This housing guides the idler's axle in the end of a hollow beam. Measure inward from the beam's end, sideways from its centreline and up from its underside.

- Beam: top at z 90, with a pocket 116 mm long, 84.4 wide and 18.5 deep, open to an 86 mm wide chamber below. Inward of the pocket, size 10 slots run at y ±22.5.
- Axle: 54.5 mm in, z 78.5, adjustable 8 mm inward and 6 mm outward. Its ends have flats 20 mm apart, top and bottom, from y ±28.8 to ±41.5. It goes in from the beam's end.
- Sleeve on the axle: 56 mm long. Its pulley is 92 mm in diameter over the belt. The return belt runs below z 39.
- End plate: M6 holes at y ±35.5, z 54. Two more screws run from it to the axle, at y ±34.5, and take the belt's pull.
- Cover: 135 × 82 mm, seated at z 105, with M4 screws 18, 68 and 118 mm in, at y ±35.
- A guide block passes beyond y 43.5, above z 94.5.

150 a year.

Since the end plate's screws take the belt's pull, this part only has to keep the axle level and straight. A fork does that: two cheeks 13 mm thick with 58 mm between them, which leaves 1 mm at each end of the sleeve. Slots 20.2 mm high take the axle's flats and open at the beam's end, so the complete idler slides in.

The fork is 84 mm wide and hangs in the pocket with 0.2 mm each side, down to z 47, clear of the return belt. A foot 90 mm wide rests on the beam beside the pocket. It is 4 mm thick because the guide block passes 0.5 mm above it. Over the foot the body narrows to 82 mm.

A 20 mm bridge joins the cheeks and takes two M6 screws into slot nuts; two M6 threads in the end face meet the end plate. It is milled from 6061-T6, with fork and slots cut from below in one set-up, then anodised.

The model, in CadQuery:

```python
"""Idler housing. A fork that hangs in the beam's pocket; the axle's flats slide in its two slots.

x runs outward from the housing's inner end, 135 mm in, to the beam's end at x = 135;
y is measured from the beam's centreline and z from its underside.
"""

import cadquery as cq


def grid(xs, ys):
    return [(x, y) for x in xs for y in ys]


def both(*sizes):
    return sorted(sign * size for size in sizes for sign in (-1, 1))


PITCH = {4: 0.7, 5: 0.8, 6: 1.0, 8: 1.25, 10: 1.5}
TAP_DRILL = {4: 3.3, 5: 4.2, 6: 5.0, 8: 6.8, 10: 8.5}
CLEARANCE = {4: 4.5, 6: 6.6, 8: 9.0, 10: 11.0}
COUNTERBORE = {4: (8, 4.2), 6: (11, 6.5), 8: (14, 8.2)}  # diameter, depth
RUN_OUT = 3  # pitches drilled past a blind thread
LEAD_IN = 0.5
BEAM_H = 90
GRID = 45
INNER_SLOT = GRID / 2
PLATE_H = 138
HEAD = 119
AXIS_Z = PLATE_H - HEAD / 2
HOOD_L = 135
HOOD_W = 82
HOOD_SEAM = 105
HOOD_SCREWS, HOOD_THREAD = grid((17, 67, 117), both(35)), 9
FOOT_W, FOOT_T, FOOT_R = 90, 4, 4
BRIDGE_L, FORK_R, CHEEK_Y = 20, 8.5, 29
BRIDGE_SCREWS = grid([9], both(INNER_SLOT))
FORK_X, FORK_W, FORK_BOTTOM = 27, 84, 47
FORK_SCREWS, FORK_THREAD = grid(both(35.5), [54]), 14  # y, z
GUIDE_X, GUIDE_R, GUIDE_Y, GUIDE_PLAY = 68, 25, 51, 0.2  # the axle's slots
AXLE_FLATS = 20


def tapped(part, plane, points, size, depth):
    """A blind thread at each point of the plane."""
    return (
        part.copyWorkplane(plane)
        .pushPoints(points)
        .hole(size, depth)
        .pushPoints(points)
        .hole(TAP_DRILL[size], depth + RUN_OUT * PITCH[size])
    )


def counterbored(part, plane, points, size):
    """A cap screw's through hole at each point of the plane."""
    return part.copyWorkplane(plane).pushPoints(points).cboreHole(CLEARANCE[size], *COUNTERBORE[size])


upward = (False, True, False)

foot = (
    cq.Workplane("XY", origin=(0, 0, BEAM_H))
    .box(HOOD_L, FOOT_W, FOOT_T, centered=upward)
    .edges("|Z and <X")
    .fillet(FOOT_R)
)
hood = cq.Workplane("XY", origin=(0, 0, BEAM_H)).box(HOOD_L, HOOD_W, HOOD_SEAM - BEAM_H, centered=upward)
fork = cq.Workplane("XY", origin=(FORK_X, 0, FORK_BOTTOM)).box(
    HOOD_L - FORK_X, FORK_W, BEAM_H - FORK_BOTTOM, centered=upward
)
fork_opening = (
    cq.Workplane("XY", origin=(BRIDGE_L, 0, 0))
    .box(HOOD_L - BRIDGE_L, 2 * CHEEK_Y, HOOD_SEAM, centered=upward)
    .edges("|Z and <X")
    .fillet(FORK_R)
)
guides = (
    cq.Workplane("XY", origin=(0, 0, AXIS_Z))
    .pushPoints(grid([HOOD_L], both(GUIDE_Y)))
    .slot2D(2 * (HOOD_L - GUIDE_X + GUIDE_R), 2 * GUIDE_R)
    .extrude((AXLE_FLATS + GUIDE_PLAY) / 2, both=True)
)

housing = foot.union(hood).union(fork).cut(fork_opening).cut(guides)
housing = (
    housing.edges("|Y and >X")
    .filter(lambda edge: abs(edge.Center().z - AXIS_Z) < AXLE_FLATS / 2 + GUIDE_PLAY)
    .chamfer(LEAD_IN)
)

seam = cq.Workplane("XY", origin=(0, 0, HOOD_SEAM))
end = cq.Workplane("YZ", origin=(HOOD_L, 0, 0))
housing = tapped(housing, seam, HOOD_SCREWS, 4, HOOD_THREAD)
housing = counterbored(housing, seam, BRIDGE_SCREWS, 6)
housing = tapped(housing, end, FORK_SCREWS, 6, FORK_THREAD)

result = housing
```
